- Seven of these hang side by side across the open front of a mower deck. They let grass in and keep stones from flying out.
- Datum: the axis of the tube that they hang from, 12 mm in diameter and 577 long, between skirts 578 apart.
- Blade: its circle passes 113 behind the axis at the nearest, its underside 56 below. The flap must cover it, and must never reach it when pushed in.
- Ground: 84 below the axis at the lowest cut.
- A fixed strip 10 in front of the axis, reaching 17 below it, stops outward swing.
- Each flap swings freely by its own weight, in wet grass and grit.
- 7,000 a year.

At 7,000 a year a small press tool pays, and one strip can make both leaf and hinge. I blank the flap from 2 mm DC01, which is soft enough to curl, and roll its top edge into an eye.

The leaf hangs 76 mm below the axis. That covers the blade with 20 mm to spare and still clears the ground by nearly 8 mm at the lowest cut. Swung fully inward, it ends about 37 mm short of the cutting circle.

Each flap is 81 mm wide. Seven take 567 mm of the tube, so they have end play and don't bind when grit gets between them.

The eye is 12.6 mm inside, loose on the 12 mm tube, and curls through 290 degrees, so the flap can't drop off. The leaf runs off the front of the eye, 1.7 mm behind the strip, and meets it almost at once if a stone pushes it outward. The lower corners are rounded to 3 mm.

The model, in build123d:

```python
"""Deck flap. Hangs from its tube, which lies along x through the origin."""

import math
from build123d import *

SMALL_TUBE_D = 12
FLAP_W = 81
FLAP_T = 2
FLAP_L = 76
FLAP_EYE = SMALL_TUBE_D + 0.6


def outline(*corners, mode=Mode.ADD):
    """Adds a polygon to the sketch; a corner given as (u, v, r) is rounded."""
    edges, ends = [], []
    for before, here, after in zip(corners[-1:] + corners[:-1], corners, corners[1:] + corners[:1]):
        p, r = Vector(*here[:2]), here[2] if len(here) > 2 else 0
        a, b = (Vector(*before[:2]) - p).normalized(), (Vector(*after[:2]) - p).normalized()
        half = math.radians(a.get_angle(b)) / 2
        ends.append((p + a * r / math.tan(half), p + b * r / math.tan(half)))
        if r:
            edges.append(Edge.make_three_point_arc(ends[-1][0], p + (a + b).normalized() * (r / math.sin(half) - r), ends[-1][1]))
    edges += [Edge.make_line(a[1], b[0]) for a, b in zip(ends, ends[1:] + ends[:1]) if (a[1] - b[0]).length > 1e-6]
    add(Face(Wire(edges)), mode=mode)


def fold(sheet, start, end, angle, t, radius=None):
    """Adds a bend to the sheet that lies on that plane, right of its edge from start to end; a positive angle folds toward the plane's z.
    Returns the flange's plane: x along the edge from start, y away from the bend."""
    a, b, r = sheet.from_local_coords(start), sheet.from_local_coords(end), radius or t
    edge, rise = Plane(a, b - a, sheet.z_dir), sheet.z_dir * t
    axis = Axis(a + sheet.z_dir * (t + r if angle > 0 else -r), (b - a) * math.copysign(1, angle))
    add(Solid.revolve(Face(Wire.make_polygon([a, b, b + rise, a + rise])), abs(angle), axis))
    turned = Vertex(a).rotate(axis, abs(angle)).center()
    return Plane(turned, edge.x_dir, edge.z_dir.rotate(Axis((0, 0, 0), axis.direction), abs(angle)))


leaf = Plane((-FLAP_W / 2, -FLAP_EYE / 2, 0), (1, 0, 0), (0, -1, 0))
with BuildPart() as flap:
    with BuildSketch(leaf):
        outline((0, 0), (0, -FLAP_L, 3), (FLAP_W, -FLAP_L, 3), (FLAP_W, 0))
    extrude(amount=FLAP_T)
    fold(leaf, (0, 0), (FLAP_W, 0), -290, FLAP_T, FLAP_EYE / 2)

result = flap.part
```
